9 mm beyond the top of its stroke, a robot's 20 mm shaft must be stopped by a 40 mm collar that is clamped on it below the arm, before the collar can hit the plastic cover there. The stop hangs from the lower face of a turning pulley with a 26 mm bore and three M3 threads on a 41 circle; from that face, the cover's underside lies 20.3 down with a 36 mm opening, and the collar has to be met at 22.3. The lift drive can push with 850 N, the pulley turns at up to 400 rpm, and the yearly need is 1,500.

The stop has to reach through the cover, so it becomes a sleeve: 34 across, which leaves 1 mm all round in the opening, and 22 inside, 1 mm clear of the shaft. It ends 2 mm below the cover, so the collar meets steel first.

C45 is turned from bar, drilled and blackened. The collar's 850 N spreads over about 440 mm² of end face, or 1.9 MPa. A hit at speed is harder, but the collar is held by one M4 screw and slips on the shaft at a few kN, while the sleeve's face yields only at some 130 kN (440 mm² at 300 MPa). So a steel face won't be bruised by repeated hits.

A flange, 48 across and 3 thick, lies against the pulley. The blow pushes it home, so the three M3 screws only carry the sleeve's weight and keep it from turning. A 25.96 spigot, 4 long, centres it in the pulley's bore so that it runs true.

The part in CadQuery (millimetres):

```python
"""Stop sleeve. The pulley's lower face, from which it hangs, is at z = -17.2; z = 0 is the arm's underside."""

import cadquery as cq

FIT = 0.04
LEAD_IN = 0.5
CLEAR = {3: 3.4, 4: 4.5, 5: 5.5, 6: 6.6, 8: 9.0}  # ISO 273
SLEEVE_D, SLEEVE_Z, SLEEVE_BORE, SLEEVE_FLANGE, SLEEVE_T, SLEEVE_PCD, PULLEY_BORE = 34, -39.5, 22, 48, 3, 41, 26
PULLEY_Z0 = -17.2

sleeve = (
    cq.Workplane("XY", origin=(0, 0, SLEEVE_Z))
    .circle(SLEEVE_D / 2)
    .extrude(PULLEY_Z0 - SLEEVE_T - SLEEVE_Z)
    .faces("<Z").edges().chamfer(LEAD_IN)
)

flange = (
    cq.Workplane("XY", origin=(0, 0, PULLEY_Z0 - SLEEVE_T))
    .circle(SLEEVE_FLANGE / 2)
    .extrude(SLEEVE_T)
    .edges("%CIRCLE").chamfer(0.3)
)

spigot = (
    cq.Workplane("XY", origin=(0, 0, PULLEY_Z0))
    .circle((PULLEY_BORE - FIT) / 2)
    .extrude(4)
    .faces(">Z").edges().chamfer(LEAD_IN)
)

bore = (
    cq.Workplane("XY", origin=(0, 0, SLEEVE_Z))
    .circle(SLEEVE_BORE / 2)
    .extrude(PULLEY_Z0 + 4 - SLEEVE_Z)
)

screws = (
    cq.Workplane("XY", origin=(0, 0, PULLEY_Z0))
    .polarArray(SLEEVE_PCD / 2, 30, 360, 3)
    .circle(CLEAR[3] / 2)
    .extrude(-SLEEVE_T)
)

result = (
    sleeve.union(flange)
    .union(spigot)
    .cut(bore)
    .faces("<Z").edges(cq.selectors.RadiusNthSelector(0)).chamfer(LEAD_IN)
    .cut(screws)
)
```
